In the middle pole of a 600 V, 60 A plug-in switch, one conductor must join the stab that taps the bus bar to the jaw that the switch blade enters. Both lie on the same straight line.

All lengths are from the jaw's centre. The stab's centre is at 66 mm. Jaw and stab each have a foot 16 mm long with two 3.1 mm holes 7 mm apart along the line; the jaw stands on the front face, the stab hangs from the rear one. Two separate mouldings carry the conductor at one level, with pilots for 3.5 mm screws at 16 and 52.5 mm.

Room runs from −8.6 to 75.1 mm, 14.5 mm wide. At about 26 mm the conductor passes under an arc chute, through an opening 3.5 mm high.

Pushing the plug onto the bar lifts the conductor off its seat at the stab, with about 80 N. Indoor use; 1,500 a year.

Jaw and stab are in line and at one level, so a straight flat bar does the job with no bends. It is 3 mm copper, laser cut, and silver plated because it has a contact joint at each end.

At 14 mm wide and 82.5 mm long it drops into its channel and backs the full length of both feet. The 3 mm thickness passes under the chute with 0.5 mm to spare.

The narrowest section is at a screw hole: (14 − 4.2) × 3 = 29 mm², which makes 2 A/mm² at 60 A.

The screw holes are 4.2 mm for 3.5 mm screws. The pilots are in two mouldings, and the 0.35 mm all round takes up their error. Each joint to jaw and stab is riveted metal to metal through its own pair of holes, so neither depends on a screw in plastic.

The push on the stab bends the bar at the nearer screw, 13.5 mm away: 80 × 13.5 / (9.8 × 3² / 6) = 73 MPa. Half-hard copper carries that.

CAD program (CadQuery, mm):

```python
"""Middle line strap. The jaw's centre, from which the brief measures, is at x = 330; z = 0 is mid-thickness, and +z is the front."""

import cadquery as cq

PLATE = 3
RIVET_HOLE = 3.1
STAB_X = 396
LINE_W = 14
JAW_XS = (308, 330)
CONTACT_FOOT = 16
CONTACT_RIVETS = (-3.5, 3.5)
LINE_SCREW_XS = (346, 382.5)

x0 = JAW_XS[1] - CONTACT_FOOT / 2
x1 = STAB_X + 8.5

strap = (
    cq.Workplane("XY", origin=(x0, 0, 0))
    .box(x1 - x0, LINE_W, PLATE, centered=(False, True, True))
    .faces(">Z")
    .workplane(origin=(0, 0, 0))
    .pushPoints([(x + off, 0) for x in (JAW_XS[1], STAB_X) for off in CONTACT_RIVETS])
    .hole(RIVET_HOLE)
    .faces(">Z")
    .workplane(origin=(0, 0, 0))
    .pushPoints([(x, 0) for x in LINE_SCREW_XS])
    .hole(2 * 2.1)
)

result = strap
```
